- Six of these stand across a rail's floor and hold two roller guides and two chain strips at the right height.
- Datum: middle of the rail, top of the floor, one face of the rib.
- Guides: steel angles with a 3 mm leg hanging from x ±52 to ±55, lower edge at z 37.
- Chain strips: undersides at z 22.6, each held by an M4 screw at x ±21, 19 mm from the datum face.
- Load: a push on the tall carriage gives up to 840 N down on one guide and 715 N up on the other.
- Floor: 2 mm steel. Under it, in line with each rib, a welded cross member 272 mm long carries the guides' couple out to the rail's walls.
- Side rollers sweep x ±20 to ±52 above z 54, their screw heads x ±29 to ±43 above z 48.
- Under rollers sweep outside x ±68 above z 32, their screw ends outside x ±62 above z 40.
- Grit and rain pass through. The rib is welded in.
- 1,200 a year.

One piece can set both the guides' gauge and the chain's height, so the two can't drift apart in welding. It is laser cut from 3 mm S235 and bent once.

Two horns end in forks, 3.5 mm wide and 14 mm deep. A guide's 3 mm leg drops in, sits on the bottom at z 37 and is welded up both prongs, so that it holds against lift as well as load. The prongs end at z 51, 3 mm below the side rollers.

The middle is bent over into a shelf 90 wide and 27 long, its top at z 22.6, with two 4.5 mm holes for the strips' screws. Notches 3 mm wide beside the shelf free the bend from the horns.

The foot is 140 mm wide, which spreads the guides' couple along the floor weld. Above it the sides slope inward and clear the under rollers' screws. The rib is powder coated with the rail.

CAD program (CadQuery, mm):

```python
"""Rib. The shelf carries the chain strips; the forks in the two horns set the guides' gauge and height."""

import cadquery as cq

THIN = 2
MEDIUM = 3
CLEAR = {3: 3.4, 4: 4.5, 5: 5.5, 6: 6.6, 8: 9, 10: 11}  # ISO 273, medium
CHANNEL_Z = 50
FLOOR_Z = CHANNEL_Z + THIN
GUIDE = 30
GUIDE_T = 3
GUIDE_X = 52
GUIDE_TOP = 119
RIB_W, RIB_SHELF_W, RIB_SHELF_L, RIB_SCREW, RIB_HORN = 140, 90, 27, 19, (5, 4)
FORK_H, FORK_TIP, FORK_PLAY = 14, 3, 0.5  # each horn forks round its guide's leg and is welded up both prongs, below the side rollers' track
STRIP_H = 12
PLATE_GROOVE = (13.5, 5)
STRIP_SCREW_X = 21
CHAIN_08B = dict(pitch=12.7, roller=8.51, inner=7.75, outer=11.3, pin=4.45, width=17, plate=11.81, tooth=7.2)
UNIT_H = 33.3
LONG_Z = FLOOR_Z + UNIT_H + CHAIN_08B["tooth"] / 2
OVER_PLATES = 14.6  # the 08B chain's width over its outer plates
STRIP_Z = LONG_Z - OVER_PLATES / 2 + PLATE_GROOVE[1] - STRIP_H


shelf, seat, horn = STRIP_Z - FLOOR_Z, GUIDE_TOP - GUIDE - FLOOR_Z, GUIDE_X + GUIDE_T
root, relief = shelf - 3 * MEDIUM, RIB_SHELF_W / 2 + MEDIUM
top, prong = seat + FORK_H, GUIDE_X - FORK_PLAY
fork = [(horn + FORK_TIP, top), (horn, top), (horn, seat), (prong, seat), (prong, top), (relief, top)]
half = [(RIB_W / 2, 0), (RIB_W / 2, 10), (horn + RIB_HORN[0], seat + RIB_HORN[1]), *fork, (relief, root)]

web = (
    cq.Workplane("XZ")
    .polyline(half + [(-x, z) for x, z in reversed(half)])
    .close()
    .extrude(MEDIUM)
    .edges("|Y and (<X or >X)")
    .edges(">Z")
    .fillet(3)
)

# the shelf is bent back from the web, with an inside radius of one thickness
bent_shelf = (
    cq.Workplane("YZ")
    .moveTo(0, 0)
    .lineTo(0, shelf - 2 * MEDIUM)
    .tangentArcPoint((-2 * MEDIUM, 2 * MEDIUM))
    .lineTo(-RIB_SHELF_L, shelf)
    .lineTo(-RIB_SHELF_L, shelf - MEDIUM)
    .lineTo(-2 * MEDIUM, shelf - MEDIUM)
    .tangentArcPoint((MEDIUM, -MEDIUM))
    .lineTo(-MEDIUM, 0)
    .close()
    .extrude(RIB_SHELF_W / 2, both=True)
)

screws = (
    cq.Workplane("XY")
    .pushPoints([(side * STRIP_SCREW_X, -RIB_SCREW) for side in (-1, 1)])
    .circle(CLEAR[4] / 2)
    .extrude(shelf)
)

result = web.union(bent_shelf).cut(screws)
```
